- Holds a ferrite core, of a transformer or a choke, down on the floor of an ultrasonic generator's case.
- The core is 55 mm long, 21 thick and 55 high, and it is brittle. It is a pair of E 55/28/21 halves.
- A pad of solid EPDM rubber, 50 x 21 mm and 2 mm thick, lies on top and should be squeezed to 1.6 mm.
- Two M4 studs stand on the floor 76 mm apart, in line with the core's length and centred on it. Nuts of 7 mm across flats go on from above.
- The windings bulge out of both 55 x 55 mm faces and must stay free.
- Warm air, 40 kHz in the windings, and knocks in transport.
- Two per machine, so 40 a year.

A hoop over the core needs no hole in the ferrite. It is a 21 mm wide strip of 1 mm stainless 304, as wide as the core, so it stays clear of the windings on both sides. Laser cutting and four folds make it.

Its height sets the clamping. The inside is 57.5 mm high: 55 mm of core and 2.5 mm of squeezed pad. With the feet flat on the floor, the nuts can't press harder on the ferrite than the pad does.

The strap is too weak to squeeze a pad of solid rubber from 2 mm to 1.6 mm. A fifth off solid rubber takes at least 0.8 N/mm², which is 840 N on 50 x 21 mm. Spread over the 58 mm top, that bends it with 840 x 58 / 12 = 4060 N mm, even if the corners stay stiff. The section modulus is 21 x 1² / 6 = 3.5 mm³, so the stress would be 1160 N/mm², and 304 yields at about 210. The top would bow up for good from about 150 N, and the middle of the pad would hardly be squeezed.

Between the legs there are 57 mm, which leaves the core 1 mm at each end. The feet reach 46 mm from the middle and have 4.5 mm holes 76 mm apart. A nut there stays about 4.5 mm away from the upright leg.

The inside has room for every core. Ferrite shrinks in firing, and a core of this type may be up to 56.2 mm long, 0.2 mm too much for legs 56 mm apart. Here the longest core has 0.4 mm at each end. A pair may be 54.4 to 55.6 mm high. An inside of 56.6 mm, made for the rubber pad, would leave that 2.2 to 1.0 mm, so on a low core it would lie loose.

So the pad's designer is asked for 4 mm of soft silicone sponge, 50 x 21 mm, in place of the solid rubber. The strap is drawn for that pad, and 2 mm of rubber would lie loose under it. The sponge has 1.9 to 3.1 mm, so it is squeezed even if it comes 0.5 mm thin. At 2.5 mm it presses with about 0.05 N/mm², or 50 N, which stresses the top to only about 70 N/mm². At 1.9 mm both are about twice that, still under 210 N/mm².

CAD program (OpenSCAD, mm):

```openscad
// Core strap.

$fn = 96;

PAD_GAP = 2.5;  // room for the pad, 4 mm of soft sponge when free
CORE_PLAY = 1;  // at each end of the core, which may come 1.2 mm longer
CORE_L = 55;
CORE_H = 27.5;
CORE_T = 21;
CORE_STRAP_T = 1;
CORE_STUDS = 76;

eps = 0.01;

function unit(v) = v / norm(v);
function left(v) = [-v.y, v.x];
function reversed(list) = [for (i = [len(list) - 1 : -1 : 0]) list[i]];

// Quarter bend at p, from direction u to direction v.
function bend(p, u, v, t, side) =
    let (
        turn = sign(u.x * v.y - u.y * v.x),
        centre = p + 1.5 * t * (v - u),
        r = 1.5 * t - turn * side * t / 2,
        steps = $fn / 4
    )
    [for (i = [0 : steps])
        let (a = 90 * i / steps)
        centre + r * (u * sin(a) - v * cos(a))];

// One face of the sheet: side is 1 for the left of the middle line, -1 for the right.
function face(points, t, side) =
    let (
        last = len(points) - 1,
        along = [for (i = [0 : last - 1]) unit(points[i + 1] - points[i])]
    )
    concat(
        [points[0] + left(along[0]) * side * t / 2],
        [for (i = [1 : last - 1])
            each bend(points[i], along[i - 1], along[i], t, side)],
        [points[last] + left(along[last - 1]) * side * t / 2]
    );

// Sheet folded square along the middle line through points, from z0 to z1. The inside radius is t.
module folded(points, t, z0, z1) {
    translate([0, 0, z0])
        linear_extrude(z1 - z0)
            polygon(concat(face(points, t, 1), reversed(face(points, t, -1))));
}

module bore(d, z0, z1, places = [[0, 0]]) {
    for (p = places)
        translate([p.x, p.y, z0 - eps])
            cylinder(d = d, h = z1 - z0 + 2 * eps);
}

t = CORE_STRAP_T;
half = [
    [CORE_STUDS / 2 + 8, t / 2],
    [CORE_L / 2 + CORE_PLAY + t / 2, t / 2],
    [CORE_L / 2 + CORE_PLAY + t / 2, 2 * CORE_H + PAD_GAP + t / 2]
];

difference() {
    rotate([90, 0, 90])
        folded(concat(half, [for (p = reversed(half)) [-p.x, p.y]]), t, -CORE_T / 2, CORE_T / 2);
    bore(4.5, 0, t, [for (side = [-1, 1]) [0, side * CORE_STUDS / 2]]);
}
```
